- Needed: 50,000 a year. It carries torque from a ratchet's pawl into a socket.
- Datum: drive axis; z from the head's mid-thickness, square pointing down.
- Head: roof at z 3.0, with an 18 mm bearing bore up to z 4.8; pocket wall at R10.4; underside at z −5.9.
- Cover: top at z −3.1, 1 mm thick, with a 12.6 mm bearing hole. An O-ring, 14 x 1.5 mm, seals gear to cover.
- Pawl: bears on a 78° arc over the pocket's height. It must catch within 10° of handle swing, of which about 1.7° is lost elsewhere.
- Sockets: ISO 1174, 3/8 inch; 9.44 to 9.53 mm across flats, 11 mm long at most.
- At mid-length a 3 mm ball, centred 0.85 mm inside one flat; behind it a 2.9 mm spring ending 6.2 mm inside; a pressed-in ring, 4.1 mm outside and 2 mm long, keeps both in.
- Proof torque 202 N·m, both ways.

Torque sets the material. At 202 N·m the skin stress in a solid 9.5 mm square is 202,000 / (0.208 × 9.5³) = 1,130 MPa in shear, so the skin yields slightly even in 42CrMo4 hardened through to 48 HRC. A 0.5 mm radius eases the square's root. Proof samples must confirm it.

Sixty teeth step 6°, which leaves over 2° of the permitted swing after lost motion. They measure 20.5 mm over the tips, 0.15 mm clear of the wall.

The blank is cold forged, then turned and hobbed. Pilot (17.85 mm) and hub (12.5 mm) both lie below the 19.6 mm root circle, so the hob runs out freely.

The O-ring sits in a face groove 1.25 mm deep and is squeezed 13% in mid-play, 10% with the gear against the roof and 17% with it against the cover. The ball's hole is 3.1 mm wide and 6.2 mm deep, opened to 4 mm over the first 2 mm for the ring. All drilling comes before hardening.

CAD program (CadQuery, mm):

```python
"""Gear."""

from math import cos, degrees, radians, sin, tan
import cadquery as cq

HEAD_T = 11.8
ROOF_T = 2.9
PILOT_D = 17.85
PILOT_DEPTH = 1.8
RING_T = 1
RING_LIP = 0.8
END_PLAY = 0.1
SQUARE_AF, SQUARE_L, HUB_D, SQUARE_CHAMFER = 9.5, 11, 12.5, 0.8  # ISO 1174 3/8 inch drive square
SQUARE_Z = -6.3
SQUARE_ROOT_R = 0.5
TEETH, TIP_R, ROOT_R, TIP_LAND, ROOT_LAND = 60, 10.25, 9.8, 0.16, 0.2  # 72 degree teeth
SEAL_ID = 14
SEAL_W = 2
SEAL_DEPTH = 1.25
BALL_BORE_D = 3.1
BALL_DEPTH = 6.2
RETAINER_D = 4
RETAINER_L = 2
DRILL_POINT = 118
COVER_T = 1
TOP = HEAD_T / 2
ROOF_Z = TOP - ROOF_T
RING_Z = RING_LIP - TOP
COVER_Z = RING_Z + RING_T
FLOOR_Z = COVER_Z + COVER_T  # the cover's inner face, as the gear's O-ring presses it onto the circlip
GEAR_Z0, GEAR_Z1 = FLOOR_Z + END_PLAY / 2, ROOF_Z - END_PLAY / 2
DRIVE_END_Z, BALL_Z = SQUARE_Z - SQUARE_L, SQUARE_Z - SQUARE_L / 2
FLAT = SQUARE_AF / 2
BALL_HOLES = (RETAINER_D, RETAINER_L), (BALL_BORE_D, BALL_DEPTH)
TOOTH_STEP = 360 / TEETH


def polar(r, angle):
    return r * cos(radians(angle)), r * sin(radians(angle))


def point(d):
    """Length of a drill's point."""
    return d / 2 / tan(radians(DRILL_POINT / 2))


def drilled(d, depth):
    """A blind hole with the drill's point, along -x."""
    return (
        cq.Workplane("XY")
        .polyline([(0, 0), (0, d / 2), (-depth, d / 2), (-depth - point(d), 0)])
        .close()
        .revolve(360, (0, 0, 0), (1, 0, 0))
    )


def teeth_outline():
    tip, root = degrees(TIP_LAND / 2 / TIP_R), degrees(ROOT_LAND / 2 / ROOT_R)
    tooth = ((ROOT_R, -root), (ROOT_R, root), (TIP_R, TOOTH_STEP / 2 - tip), (TIP_R, TOOTH_STEP / 2 + tip))
    return [polar(r, k * TOOTH_STEP + a) for k in range(TEETH) for r, a in tooth]


teeth = cq.Workplane("XY", origin=(0, 0, GEAR_Z0)).polyline(teeth_outline()).close().extrude(GEAR_Z1 - GEAR_Z0)
pilot = cq.Workplane("XY", origin=(0, 0, GEAR_Z1)).circle(PILOT_D / 2).extrude(PILOT_DEPTH - END_PLAY)
hub = (
    cq.Workplane("XY", origin=(0, 0, DRIVE_END_Z))
    .circle(HUB_D / 2)
    .extrude(GEAR_Z0 - DRIVE_END_Z)
    .faces("<Z")
    .edges()
    .chamfer(SQUARE_CHAMFER)
)
around_square = (
    cq.Workplane("XY", origin=(0, 0, SQUARE_Z))
    .circle(HUB_D)
    .rect(SQUARE_AF, SQUARE_AF)
    .extrude(-SQUARE_L)
)
gear = (
    teeth.union(pilot)
    .union(hub)
    .cut(around_square)
    .edges("|X or |Y")
    .edges(cq.selectors.BoxSelector((-HUB_D, -HUB_D, SQUARE_Z - 0.01), (HUB_D, HUB_D, SQUARE_Z + 0.01)))
    .fillet(SQUARE_ROOT_R)
)

# O-ring groove
groove = (
    cq.Workplane("XY", origin=(0, 0, GEAR_Z0))
    .circle(SEAL_ID / 2 + SEAL_W)
    .circle(SEAL_ID / 2)
    .extrude(SEAL_DEPTH)
)
gear = gear.cut(groove)

for d, depth in BALL_HOLES:
    gear = gear.cut(drilled(d, depth).translate((FLAT, 0, BALL_Z)))

result = gear
```
